Where a leg of a small aircraft meets its skid, a fitting must join the two tubes.

- The leg tube is 18 mm in diameter, the skid 16 mm. Their axes cross at right angles; take the crossing as datum.
- The skid runs straight through and is never removed.
- The leg tube ends 11 mm from the datum. Fitters must be able to release it with a hex key, and it must not turn or pull out in use.
- The ground lies 13 mm below the skid's axis. The leg leans 19.5° outwards from the vertical.
- A hard landing puts 76 N upwards on the fitting.
- It meets wet grass and grit.
- Needed: 480 a year.

One joint is permanent and the other serviceable, so the part has a closed sleeve for the skid and a slit clamp for the leg. I mill it from 6061 aluminium: at 480 a year that avoids a casting tool, and anodising protects it in wet grass.

The skid's sleeve is 36 mm long and 20 mm across. Its 16.1 mm reamed bore leaves 0.05 mm all round for adhesive.

The leg's barrel is 22 mm across, bored 18.06 mm, and takes 36 mm of tube above the seat. A 1.1 mm saw slit parts its keel into two ears. It opens the upper 27 mm of the bore, which grips the tube; the closed 9 mm below only guides it. Two M3 screws, 16 mm apart, close them along the length; each is tapped into the far ear, so no nut can be lost.

A gusset joins sleeve and ears. Its lower side has an 11 mm radius, which keeps the metal 2 mm off flat ground.

CAD program (CadQuery, mm):

```python
"""Skid tee. Its origin is the crossing of the axes; z runs up the leg tube, 19.5 degrees off the vertical, and y along the skid."""

from math import acos, atan2, cos, degrees, hypot, radians, sin
import cadquery as cq

M3_CLEAR, LEAD_IN = 3.4, 0.5
EAR_W = 10
SLIT_W = 1.1
SAW_D = 40
EAR_BLEND = 4.2
TUBE_PLAY = 0.06
STRUT_D = 18
BARREL_D = 22
SKID_D = 16
LEG_EAR_X = 18.5
LEG_SCREW = (15, -36)
TEE_SLEEVE_D, TEE_SLEEVE_L, TEE_SEAT, TEE_TOP, TEE_SCREWS, TEE_SLIT = 20, 36, 11, 47, (25, 41), (-26.5, 30)


def polar(r, angle):
    """A point r out on the ray at that angle."""
    return r * cos(radians(angle)), r * sin(radians(angle))


def eared(d, reach, length):
    """A sleeve with a keel along -x, which is slit into two ears."""
    keel = cq.Workplane("XY").box(reach, EAR_W, length, centered=(False, True, False)).translate((-reach, 0, 0))
    return (
        cq.Workplane("XY")
        .circle(d / 2)
        .extrude(length)
        .union(keel)
        .edges("|Z")
        .filter(lambda e: -d / 2 < e.Center().x < 0)
        .fillet(EAR_BLEND)
    )


def slit(stop, rise):
    """What a slitting saw takes on its way in along z."""
    return (
        cq.Workplane("XZ")
        .center(stop[0], stop[1] + rise / 2)
        .slot2D(rise + SAW_D, SAW_D, 90)
        .extrude(SLIT_W / 2, both=True)
    )


def clamp_screws(points):
    """Clear through the near ear, tapped through the far one."""
    ear = cq.Workplane("XZ", origin=(0, EAR_W / 2, 0)).pushPoints(points)
    clear = ear.circle(M3_CLEAR / 2).extrude(EAR_W / 2, combine=False)
    thread = ear.circle(3 / 2).extrude(EAR_W, combine=False)
    return clear, thread


sleeve = cq.Workplane("XZ").circle(TEE_SLEEVE_D / 2).extrude(TEE_SLEEVE_L / 2, both=True)

# a gusset runs up to the ears
gusset = degrees(atan2(TEE_SEAT, -LEG_EAR_X) + acos(BARREL_D / 2 / hypot(TEE_SEAT, LEG_EAR_X)))
saddle = (
    cq.Workplane("XZ")
    .moveTo(BARREL_D / 2, 0)
    .lineTo(BARREL_D / 2, TEE_SEAT)
    .lineTo(-LEG_EAR_X, TEE_SEAT)
    .lineTo(*polar(BARREL_D / 2, gusset))
    .threePointArc(polar(BARREL_D / 2, (gusset + 360) / 2), (BARREL_D / 2, 0))
    .close()
    .extrude(BARREL_D / 2, both=True)
)
barrel = eared(BARREL_D, LEG_EAR_X, TEE_TOP - TEE_SEAT).translate((0, 0, TEE_SEAT))

tee = sleeve.union(saddle).union(barrel)
tee = (
    tee.faces(">Z")
    .workplane(origin=(0, 0, 0))
    .cskHole(STRUT_D + TUBE_PLAY, STRUT_D + TUBE_PLAY + 2 * LEAD_IN, 90, depth=TEE_TOP - TEE_SEAT)
)
tee = tee.faces(">Y").workplane(origin=(0, 0, 0)).hole(SKID_D + 0.1)
tee = tee.faces("<Y or >Y").edges(cq.selectors.RadiusNthSelector(0)).chamfer(LEAD_IN)

tee = tee.cut(slit(TEE_SLIT, SAW_D))
for screw in clamp_screws([(-LEG_SCREW[0], z) for z in TEE_SCREWS]):
    tee = tee.cut(screw)

result = tee
```
